- Holds up the front end of a mesh-stretching clamp that stands loose on a table and should not rock sideways.
- The clamp's beam is a channel 75 mm wide, open below. Its lower edges rise forward at 7.9° to the table. This part is welded under them, starting where they are 61.5 mm above the table. Distances below run forward from that point.
- An upright plate inside the channel comes down onto this part 10 to 16 mm forward and is welded to it.
- A screw support bears down 31 mm forward. The table can push back with up to 400 N.
- Neighbouring clamps stand at 300 mm spacing.
- 1,500 a year; indoor use.

One bent strip of 3 mm S355 does the work: a tab under the beam, a leg sloping down and forward, and a toe flat on the table. It is laser-cut, folded twice on a press brake with 6 mm inside radii, and powder-coated with the welded base.

The tab is 14 mm long before the first bend of 56°. The second bend, about 48°, brings the 15 mm toe level with the table. The leg flares from the beam's 75 mm to 146 mm at the toe, which nearly doubles the stance and stays well inside the 300 mm spacing.

Under load the toe bears at its rear edge, about 60 mm ahead of the upright plate's weld. So 400 N gives 24 N m at the upper bend, and over 75 × 3 mm that is about 210 MPa against 355. In 2 mm sheet it would be 480 MPa. The toe's corners are rounded to 7 mm.

The model, in FreeCAD:

```python
"""Foot."""

from math import atan, cos, degrees, dist, radians, sin, tan
import FreeCAD as App
import Part
from FreeCAD import Vector

TILT = 9  # the foot lifts the nose by this angle
BEAM_L, BEAM_W, BEAM_REAR_H, BEAM_NOSE_H = 505, 75, 35, 45
BEAM_T = 2
TAPER = degrees(atan((BEAM_NOSE_H - BEAM_REAR_H) / (BEAM_L - BEAM_T)))
FOOT_X, FOOT_T, FOOT_R, FOOT_TAB, FOOT_BEND, TOE_L, TOE_W, TOE_R = 449, 3, 6, 14, 56, 15, 146, 7
TOE_BEND = FOOT_BEND + TAPER - TILT
FOOT_DROP = BEAM_REAR_H + (FOOT_X - BEAM_T) * tan(radians(TAPER))
FOOT_H = FOOT_X * sin(radians(TILT)) - (FOOT_DROP - BEAM_REAR_H) * cos(radians(TILT))


def step(point, length, angle):
    return point[0] + length * cos(radians(angle)), point[1] + length * sin(radians(angle))


def foot_line():
    """The foot's centre line: tab, leg and toe. The tab's top lies on z = 0."""
    root = (FOOT_TAB + (FOOT_R + FOOT_T / 2) * tan(radians(FOOT_BEND / 2)), -FOOT_T / 2)
    slope = radians(TILT - TAPER)
    fall = FOOT_H + root[0] * sin(slope) + root[1] * cos(slope) - FOOT_T / 2
    ankle = step(root, fall / sin(radians(TOE_BEND)), -FOOT_BEND)
    return [(0, root[1]), root, ankle, step(ankle, TOE_L + (FOOT_R + FOOT_T / 2) * tan(radians(TOE_BEND / 2)), TOE_BEND - FOOT_BEND)]


def foot_leg():
    """Where the leg's straight part starts, and its length."""
    _, root, ankle, _ = foot_line()
    upper, lower = ((FOOT_R + FOOT_T / 2) * tan(radians(a / 2)) for a in (FOOT_BEND, TOE_BEND))
    return step(root, upper, -FOOT_BEND), dist(root, ankle) - upper - lower


def bend_middle(start, angle, turn):
    """The middle of a bend on the centre line, with its direction."""
    chord = 2 * (FOOT_R + FOOT_T / 2) * sin(radians(abs(turn) / 4))
    return step(start, chord, angle + turn / 4), angle + turn / 2


(x, z), leg = foot_leg()
tab_end, _, _, toe_end = foot_line()
toe_angle = TOE_BEND - FOOT_BEND
leg_start = step(tab_end, FOOT_TAB, 0)
leg_end = step((x, z), leg, -FOOT_BEND)

# the ends of the straight parts and the middles of the bends on the centre line, with their directions
stations = [
    (tab_end, 0),
    (leg_start, 0),
    bend_middle(leg_start, 0, -FOOT_BEND),
    ((x, z), -FOOT_BEND),
    (leg_end, -FOOT_BEND),
    bend_middle(leg_end, -FOOT_BEND, TOE_BEND),
    (step(toe_end, -TOE_L, toe_angle), toe_angle),
    (toe_end, toe_angle),
]


def side(offset):
    """The stations, moved off the centre line."""
    points = [step(point, offset, angle + 90) for point, angle in stations]
    return [Vector(px, -TOE_W / 2, pz) for px, pz in points]


def side_edges(p):
    return [
        Part.LineSegment(p[0], p[1]),
        Part.Arc(p[1], p[2], p[3]),
        Part.LineSegment(p[3], p[4]),
        Part.Arc(p[4], p[5], p[6]),
        Part.LineSegment(p[6], p[7]),
    ]


top = side(FOOT_T / 2)
bottom = side(-FOOT_T / 2)

outline = (
    side_edges(top)
    + [Part.LineSegment(top[-1], bottom[-1])]
    + side_edges(bottom[::-1])
    + [Part.LineSegment(bottom[0], top[0])]
)
profile = Part.Wire([curve.toShape() for curve in outline])
foot = Part.Face(profile).extrude(Vector(0, TOE_W, 0))

toe_face = max(foot.Faces, key=lambda face: face.CenterOfMass.x)
foot = foot.makeFillet(TOE_R, [edge for edge in toe_face.Edges if edge.Length < TOE_W / 2])

# the leg widens from the beam's width to the toe's
leg_plane = App.Placement(Vector(x, 0, z), App.Rotation(Vector(0, 1, 0), FOOT_BEND))
corners = [(-leg, BEAM_W / 2), (0, BEAM_W / 2), (leg, TOE_W / 2), (-leg, TOE_W)]
for sign in (1, -1):
    outline = Part.makePolygon([Vector(u, sign * v, -2 * FOOT_TAB) for u, v in corners + corners[:1]])
    waste = Part.Face(outline).extrude(Vector(0, 0, 4 * FOOT_TAB))
    waste.Placement = leg_plane
    foot = foot.cut(waste)

result = foot
Part.show(result)
```
